One sheet of the inner iron of a twelve-slot servo motor. The stack carries the flux from rotor to outer ring and is about 100 mm long. All sizes are from the shaft axis.

- Rotor: 66.6 mm across, ten poles, up to 3000 rpm; it may stand 0.05 mm off centre.
- Twelve finished coils on formers slide on from outside, one every 30°. Their openings are 10.1 mm wide and the formers fill the radii from 35.45 to 52.95.
- The outer ring is then shrunk on. Its inside has twelve flats at 53 mm, each with a notch 10 wide that narrows to 8.6 at 54.2, with 0.25 corner radii.
- Peak torque on the stack: 43 Nm.
- 196 sheets a motor, 1.96 million a year.

Coils that come on from outside need teeth that are open outward and joined at the bore. So the sheet is a star: twelve parallel-sided teeth 10 mm wide, whose shoes hang together by bridges 0.5 mm thick and 5 mm long. The bridges leak some flux from pole to pole. Being thin they saturate early, which limits the loss.

The bore is 67.8 mm, a gap of 0.6 mm to the rotor, twelve times its possible offset.

Each tooth ends in a wedge like its notch but 0.025 mm further out. The ring therefore closes tight on all twelve, leaves no air gap in the flux path, and takes the torque on the flanks.

Nearly two million sheets a year call for stamping. The flux turns over at 250 Hz at top speed, and M400-50A at 0.5 mm is a sound balance of iron loss and strokes. Corners have 0.25 mm radii for the die.

CAD program (CadQuery, mm):

```python
"""Stator lamination."""

from math import cos, radians, sin, tan
import cadquery as cq

SLOTS = 12
SHEET_T = 0.5
TIP_GRIP = 0.025
STATOR_IN_R, BRIDGE_T, BRIDGE_W, TOOTH_W, SHOE_U, YOKE_U = 33.9, 0.5, 5, 10, 35.4, 53
TIP_H, TIP_W, DIE_ROUND = 1.2, 8.6, 0.25  # a tooth's wedge in the yoke; radius in the dies' corners
TOOTH_STEP = 360 / SLOTS


def polar(r, angle):
    return r * cos(radians(angle)), r * sin(radians(angle))


def lean(height, angle):
    return height * tan(radians(angle))


def turned(points, angle):
    c, s = polar(1, angle)
    return [(x * c - y * s, x * s + y * c) for x, y in points]


def mirrored(points):
    """The corners, and back along their images in the X axis."""
    return [*points, *[(x, -y) for x, y in reversed(points)]]


def wedge_v(u, gap=0):
    """Half the width of a tooth's share of the circle. A tooth's own coordinates are u, outward, and v, across."""
    return lean(u, TOOTH_STEP / 2) - gap / 2 / cos(radians(TOOTH_STEP / 2))


def tooth_tip(grip=0):
    """One flank of the wedge at a tooth's end."""
    return [(YOKE_U + grip, -TOOTH_W / 2), (YOKE_U + TIP_H + grip, -TIP_W / 2)]


def star_corners():
    """Twelve teeth, whose shoes hang together by thin bridges."""
    bridge = turned([(STATOR_IN_R + BRIDGE_T, BRIDGE_W / 2)], -TOOTH_STEP / 2)
    flank = [*bridge, (SHOE_U, -wedge_v(SHOE_U, BRIDGE_W)), (SHOE_U, -TOOTH_W / 2), *tooth_tip(TIP_GRIP)]
    return [p for k in range(SLOTS) for p in turned(mirrored(flank), k * TOOTH_STEP)]


result = (
    cq.Workplane("XY")
    .polyline(star_corners())
    .close()
    .extrude(SHEET_T)
    .edges("|Z")
    .fillet(DIE_ROUND)
    .cut(cq.Workplane("XY").circle(STATOR_IN_R).extrude(SHEET_T))
)
```
